Cylinders sold loose from bins collect dirt in their air ports. Each port needs a closure that stays in during transport and comes out by hand before the air line goes on.

- Port: M5 x 0.8 female thread, crests 4.2 mm across, countersunk to 5.6 mm at the surface
- Depth from the surface, the datum: 4.5 mm of full thread, flat floor at 6.9 mm
- Pushed straight in at the packing bench, without turning
- Pulled out with a fingernail; no scraps may stay in the thread
- No pressure; dry indoor storage
- Used once, then thrown away
- Two per cylinder, 20,000 a year

Pushed in once and thrown away, 20,000 times a year: that is a small moulding in LDPE, soft enough for the thread crests to bite without cutting chips.

The stem tapers from 4.4 to 4.25 mm, so it overlaps the 4.2 mm crests by 0.2 mm at the root and 0.05 mm at the tip. It starts easily and tightens as it goes in. It is 3.5 mm long, well short of the port's floor. A 3 mm hole from the outside leaves a wall of about 0.7 mm, which can yield inward, and a closed 0.7 mm end keeps dirt out.

The flange is 5.8 mm across, just over the countersink, and 0.8 mm thick to give a fingernail an edge. I estimate 12 N to pull it, to be tested.

The model, in build123d:

```python
"""Port plug. Origin: the middle of the flange's underside; the stem points along +X."""

from build123d import *

EDGE = 0.3  # broken edges and lead-ins
SMALL_EDGE = 0.2
FLOOR_R = 0.4
PLUG_D, PLUG_T, PLUG_HOLE = 5.8, 0.8, 3
PLUG_LENGTH, PLUG_ROOT_D, PLUG_TIP_D, PLUG_CONE = 3.5, 4.4, 4.25, 0.5
PLUG_HOLE_END, PLUG_FLOOR = 2.9, 0.7


def half_section(points, rounded=(), radius=0):
    """Half the section of a round piece, from corners (x, diameter); those under `rounded` get the radius."""
    with BuildSketch() as section:
        with BuildLine():
            Polyline([(x, d / 2) for x, d in points], close=True)
        make_face()
        for x, d in rounded:
            fillet(section.vertices().sort_by_distance((x, d / 2, 0))[0], radius)
    return section.sketch


with BuildPart() as part:
    revolve(half_section([
        (-PLUG_T, 0), (-PLUG_T, PLUG_D), (0, PLUG_D), (0, PLUG_ROOT_D + 2 * PLUG_CONE), (PLUG_CONE, PLUG_ROOT_D),
        (PLUG_LENGTH - PLUG_CONE, PLUG_TIP_D), (PLUG_LENGTH, PLUG_TIP_D - 2 * EDGE), (PLUG_LENGTH, 0),
    ], [(-PLUG_T, PLUG_D)], SMALL_EDGE), Axis.X)
    floor = PLUG_LENGTH - PLUG_FLOOR
    revolve(half_section([(-PLUG_T, 0), (-PLUG_T, PLUG_HOLE), (floor, PLUG_HOLE_END), (floor, 0)], [(floor, PLUG_HOLE_END)], FLOOR_R), Axis.X, mode=Mode.SUBTRACT)

result = part.part
```
